Background: at the rear end of a hot-air engine's axle, a small crank lifts and lowers the displacer.

Distances run rearwards from the outer face of the rear bearing.

- The bearing's inner ring is 4.3 mm across, and only this may be touched. The crank also limits the axle's end float, to between 0.05 and 0.4 mm.
- The column round the bearing reaches 1 mm.
- The axle is 2.98 mm and ends at 6.2 mm. From 1.7 mm to its end it has a flat 1 mm from its centre, facing away from the crankpin.
- An M2 x 6 pan-head screw locks the crank on that flat. The head must stay at least 0.8 mm clear, so that the tip always clamps.
- Crankpin: an M2 x 6 screw through a bush 2.5 mm long and 4.5 mm across, at 3.25 mm radius. The bush seats at 6.5 mm.
- Load on the pin: 0.03 N, up to 350 rpm.
- Quantity: 1,000 a year.

The screws set the size here, as 0.03 N asks for no strength. The crank is turned from aluminium bar and then drilled and tapped.

The body is 11.6 mm across and 5 mm thick. The locking screw's tip bears 1 mm from the centre, so its head lies 7 mm out and clears the 5.8 mm radius by 1.2 mm. Its hole is at mid-thickness, over the flat, and has 4.3 mm of thread.

The crankpin hole goes right through, opposite the locking screw. It leaves 0.75 mm of wall to the 3 mm bore and 1.55 mm outside, and the screw gets 3.5 mm of thread.

A 4.2 mm boss reaches forward to 6.35 mm from the rear face. It meets only the inner ring and gives 0.15 mm of end float when the bush's seat is in its place. The body itself stays at least 0.35 mm clear of the column.

The model, in CadQuery:

```python
"""Crank. z = 0 is the rear face; the crankpin lies on +x and the locking screw opposite it."""

import cadquery as cq

M2 = 2
EDGE = 0.3
DISPLACER_STROKE = 6.5
COLUMN_Y = -13
BEARING_SPAN = 13
SHOULDER_D = 4.2
REAR_THROW = DISPLACER_STROKE / 2
AXLE_D = 3
END_FLOAT = 0.15
CRANK_D, CRANK_T = 11.6, 5
HOOK_OFFSET = 2
BUSH_SHOULDER = 1.5
JOURNAL_L = 1
EYE_AT = BUSH_SHOULDER + JOURNAL_L / 2
CRANK_Y = HOOK_OFFSET - EYE_AT
CRANK_BACK = CRANK_Y - (COLUMN_Y + BEARING_SPAN / 2) - END_FLOAT

shoulder = cq.Workplane("XY").circle(SHOULDER_D / 2).extrude(CRANK_BACK)
screw_hole = (
    cq.Workplane("YZ", origin=(-CRANK_D / 2, 0, CRANK_T / 2))
    .circle(M2 / 2)
    .extrude(CRANK_D / 2)
)

crank = (
    cq.Workplane("XY")
    .circle(CRANK_D / 2)
    .extrude(CRANK_T)
    .edges("%CIRCLE")
    .chamfer(EDGE)
    .union(shoulder)
    .faces(">Z")
    .workplane(origin=(0, 0, 0))
    .pushPoints([(0, 0)])
    .hole(AXLE_D)
    .pushPoints([(REAR_THROW, 0)])
    .hole(M2)
    .cut(screw_hole)
)

result = crank
```
